Four strings of solar cells lie side by side in a flexible laminate. At their lower end, one conductor must lead the current of the right pair into the left pair.

Sizes are from the panel's centre line and the cells' middle plane (z = 0):

- Twenty ribbons, 1 mm wide, arrive at right angles; the outermost are centred at ±300.8 mm. Their upper faces lie at z = -0.1 mm.
- The ribbons overlap the conductor from 11.5 to 16.5 mm from the panel's lower edge. Live metal must stay 10 mm from any edge; the sides are at ±335 mm.
- Encapsulant in front ends at z = +0.7 mm, and should cover the metal by 0.4 mm.
- Each pair delivers 5.6 A, continuously, in a laminate that reaches 80 C. Stay below 4 A/mm2.
- 20,000 a year.

All 5.6 A cross the middle of this piece, so the limit of 4 A/mm2 asks for at least 1.4 mm2. Flat copper of 5 x 0.3 mm has 1.5 mm2 and carries 3.7 A/mm2. The width uses the ribbons' full 5 mm overlap for solder. The thickness puts the front face at z = +0.2, with 0.5 mm of encapsulant over it. Round wire of the same section would be 1.4 mm thick and stand out of the encapsulant.

It is 606 mm long, so it ends 1.7 mm beyond the outermost ribbons and 32 mm from the panel's sides. Even if the full current ran from end to end, it would lose less than 0.05 V.

The strip is straight and plain, cut from a spool of soft copper that is already coated with solder.

The part in CadQuery (millimetres):

```python
"""Bottom bus.

The origin is the middle of the section at one end. In the panel the bus lies
crosswise: y = 303 here is the panel's centre line, and z = 0 here is
0.05 mm in front of the cells' middle plane.
"""

import cadquery as cq

BUS_W = 5
BUS_T = 0.3
BUS_OUT = 303
width = BUS_W
thick = BUS_T

# XZ faces -y, so the bus runs along +y with a negative length
result = cq.Workplane("XZ").rect(width, thick).extrude(-2 * BUS_OUT)
```
